A cover closes the back of a robot's elbow, over a motor. Positions are from the elbow's axis: x forward, y left, z up.
- Housing: seat at x −20, 104 wide, z −53 to 79; the cover continues this outline behind a 1.5 mm foam seal.
- Two rings of radius 49 about the axis stand out behind the seat, from y 28.5 leftward and y −41 rightward. The seal follows them.
- M3 threads at y ±28, z 65 and y ±14, z −41, each with a steel sleeve of Ø4.5 standing 5 mm above the seat.
- The motor's Ø28 tail ends at x −55 (y −8, z −8); its leads rise at x −48 to z 38.
- The arm's cheeks are at y ±56. On the right, stop blocks pass at y −46, radii 70 to 90.
- Dust and wiping; no load but a hand.
- 300 a year, painted.

Nothing but a hand loads this cover, and its shape is curved both ways, so it is moulded in ABS. One small mould is bearable at 300 a year.

The shell is 2.5 mm thick and ends 69 mm behind the axis, which leaves about 11 mm behind the motor. It narrows toward its top, so the stop blocks pass on the right. Two notches follow the housing's rings at 1.5 mm, the same gap as along the seat, so one foam tape seals the whole rim.

Each screw has a Ø9 boss with 3.5 mm of plastic under the head. With the 1.5 mm seal that makes 5 mm, the height of the steel sleeve, so the sleeve takes the preload and the ABS cannot creep loose. Ribs of 1.8 mm tie the bosses to the wall. One more rib at the top is there to feed the mould, so the gate's mark stays inside. Bosses, ribs and screw wells have 1° of draft.

The part in FreeCAD (millimetres):

```python
"""Elbow cap."""

import FreeCAD as App
import Part
from FreeCAD import Vector
import math

DRAFT = 1
SLEEVE = {3: (4.5, 3.2, 6)}
ELBOW_ROWS = [(-69, -18, 8, 20, 2.5), (-66, -28, 22, 35, 2.8), (-58, -39, 40, 46, 3.2), (-42, -48, 61, 51, 3.4), (-20, -53, 79, 52, 3.4),  # x, z from, z to
              (10, -54, 91, 52, 3.4), (45, -48, 93, 52, 3.3), (72, -38, 93, 52, 2.9), (92, -22, 92, 52, 2.3), (107, -11, 92, 52, 2)]
RING_R = 49
CAP_SEAM = -20
REDUCER = {3: {"thick": 7, "out_z": 37.5}}
WEB = {3: 7}  # wall that is screwed to a reducer's output
ARM_DECK = 68
SKIM = 2
CAP_WALL = 2.5
CAP_GRIP = 3.5
RING_INSIDE = 41
CAP_GAP = 1.5
CAP_SCREWS = [(-28, 65), (28, 65), (-14, -41), (14, -41)]
CAP_GATE = (0, 69)
RIB = 1.8


def lean(depth, angle=DRAFT):
    return depth * math.tan(math.radians(angle))


def spline(points, start, end):
    """A cubic spline through the points at parameters 0, 1, 2 and so on, with these derivatives at its ends."""
    last = len(points) - 1
    slopes = [start] + [Vector() for _ in range(last - 1)] + [end]
    for _ in range(40):
        for k in range(1, last):
            slopes[k] = ((points[k + 1] - points[k - 1]) * 3 - slopes[k - 1] - slopes[k + 1]) * 0.25
    poles = [points[0], points[0] + start * (1 / 3)]
    for k in range(1, last):
        poles.append(points[k] * 2 - points[k + 1] + (slopes[k] * 2 + slopes[k + 1]) * (1 / 3))
    poles += [points[-1] - end * (1 / 3), points[-1]]
    curve = Part.BSplineCurve()
    curve.buildFromPolesMultsKnots(poles, [4] + [1] * (last - 1) + [4], [float(k) for k in range(last + 1)], False, 3)
    return curve.toShape()


def section(x, z0, z1, high, fullness):
    """A superellipse across x, z0 to z1 wide and +-high along y, with draft from y = 0."""
    z, wide = (z0 + z1) / 2, (z1 - z0) / 2
    slant = min(lean(high, 2 * DRAFT), 0.6 * wide)
    turns = [k * math.pi / 400 for k in range(401)]
    rise = [math.sin(t) ** (2 / fullness) if 0 < k < 400 else 0 for k, t in enumerate(turns)]
    fine = [(z + (wide - slant * r) * math.copysign(abs(math.cos(t)) ** (2 / fullness), math.cos(t)), high * r) for t, r in zip(turns, rise)]
    run = [0]
    for a, b in zip(fine, fine[1:]):
        run.append(run[-1] + math.dist(a, b))
    step = run[-1] / 14
    points, i = [fine[0]], 0
    for k in range(1, 14):
        s = step * k
        while run[i + 1] <= s:
            i += 1
        points.append([a + (b - a) * (s - run[i]) / (run[i + 1] - run[i]) for a, b in zip(fine[i], fine[i + 1])])
    points.append(fine[-1])
    edges = []
    for up in (-1, 1):
        start, end = [Vector(0, side * up * high, -slant).normalize() * step for side in (1, -1)]
        edges.append(spline([Vector(x, up * p[1], p[0]) for p in points], start, end))
    return Part.Wire(edges)


def even(rows, count):
    """Rows at even steps, on curves that pass through the given ones and never overshoot them."""
    steps = [math.hypot(b[0] - a[0], max(abs(v - u) for u, v in zip(a[1:4], b[1:4]))) for a, b in zip(rows, rows[1:])]
    rates = [[(v - u) / h for u, v in zip(a, b)] for a, b, h in zip(rows, rows[1:], steps)]
    slopes = [rates[0], *([2 * p * q / (p + q) if p * q > 0 else 0 for p, q in zip(a, b)] for a, b in zip(rates, rates[1:])), rates[-1]]
    out = []
    for i in range(count):
        s, k = i * sum(steps) / (count - 1), 0
        while k < len(steps) - 1 and s > steps[k]:
            s, k = s - steps[k], k + 1
        t, h = s / steps[k], steps[k]
        out.append([(1 + 2 * t) * (1 - t) ** 2 * a + t * (1 - t) ** 2 * h * p + t * t * (3 - 2 * t) * b + t * t * (t - 1) * h * q
                    for a, b, p, q in zip(rows[k], rows[k + 1], slopes[k], slopes[k + 1])])
    return out


def sculpted(rows, count=20):
    """A smooth solid through rows (x, z from, z to, height, fullness)."""
    return Part.makeLoft([section(*row) for row in even(rows, count)], True, False, False, 8)


def hollow(rows, wall):
    """The rows of the room inside a wall."""
    near = [(rows[max(k - 1, 0)], rows[min(k + 1, len(rows) - 1)]) for k in range(len(rows))]
    return [(row[0], *(row[i] + sign * wall * math.hypot(1, (b[i] - a[i]) / (b[0] - a[0])) for i, sign in ((1, 1), (2, -1), (3, -1))), row[4])
            for row, (a, b) in zip(rows, near)]


OUTPUT_LEVEL = ARM_DECK + REDUCER[3]["thick"] - REDUCER[3]["out_z"]
RING_FACE = {"+Y": OUTPUT_LEVEL - WEB[3] - SKIM, "-Y": RING_INSIDE}  # where the two rings of the elbow's drum begin


def elbow_cap_pins():
    """The pins of a mould: those that form the sleeves' holes from the rim's side, and those that form the wells for the heads."""
    r = SLEEVE[3][0] / 2 + 0.1
    rim, high = CAP_SEAM - CAP_GAP, 50
    pins = []
    for y, z in CAP_SCREWS:
        pins.append(Part.makeCylinder(r, CAP_GRIP + 1, Vector(rim + 1, y, z), Vector(-1, 0, 0)))
        pins.append(Part.makeCone(3, 3 + lean(high - CAP_GRIP), high - CAP_GRIP, Vector(rim - CAP_GRIP, y, z), Vector(-1, 0, 0)))
    return pins


def elbow_cap_hollow():
    return sculpted([(x + CAP_WALL * (x < -60), *rest) for x, *rest in ELBOW_ROWS[:2]] + hollow(ELBOW_ROWS, CAP_WALL)[2:6], count=18)


def post(y, z, r, start, end):
    """A drafted post along x, with its seam on the side of its rib."""
    side = math.copysign(1, z)
    wide = r + lean(start - end)
    corners = [Vector(start, y, z), Vector(start, y, z + side * r), Vector(end, y, z + side * wide), Vector(end, y, z)]
    return Part.Face(Part.makePolygon(corners + corners[:1])).revolve(Vector(0, y, z), Vector(1, 0, 0), 360)


def slot(x, y, z0, z1, r):
    """A slot's outline across x, with its round ends about z0 and z1."""
    out = math.copysign(r, z1 - z0)
    a, b = Vector(x, y - r, z0), Vector(x, y + r, z0)
    c, d = Vector(x, y + r, z1), Vector(x, y - r, z1)
    return Part.Wire([Part.Arc(a, Vector(x, y, z0 - out), b).toShape(), Part.LineSegment(b, c).toShape(),
                      Part.Arc(c, Vector(x, y, z1 + out), d).toShape(), Part.LineSegment(d, a).toShape()])


def elbow_cap_room():
    room = elbow_cap_hollow()
    start, end = CAP_SEAM + 2, -80
    for y, z in CAP_SCREWS:
        room = room.cut(post(y, z, 9 / 2, start, end))
    for y, z in (*CAP_SCREWS, CAP_GATE):
        rib = Part.makeLoft([slot(start, y, z, 1.5 * z, RIB / 2),
                             slot(end, y, z, 1.5 * z, RIB / 2 + lean(start - end))], True, True)
        room = room.cut(rib)
    return room


def elbow_cap_notches(gap=CAP_GAP):
    """They follow the two rings of the drum."""
    notches = []
    for side, face in RING_FACE.items():
        length = 60 - (face - gap)
        y = face - gap if side == "+Y" else -60
        notches.append(Part.makeCylinder(RING_R + gap, length, Vector(0, y, 0), Vector(0, 1, 0)))
    return notches


cap = sculpted(ELBOW_ROWS, count=24)
cap = cap.common(Part.makeBox(100, 240, 240, Vector(CAP_SEAM - CAP_GAP - 100, -120, -120)))
for tool in (elbow_cap_room(), *elbow_cap_notches(), *elbow_cap_pins()):
    cap = cap.cut(tool)

result = cap
Part.show(result)
```
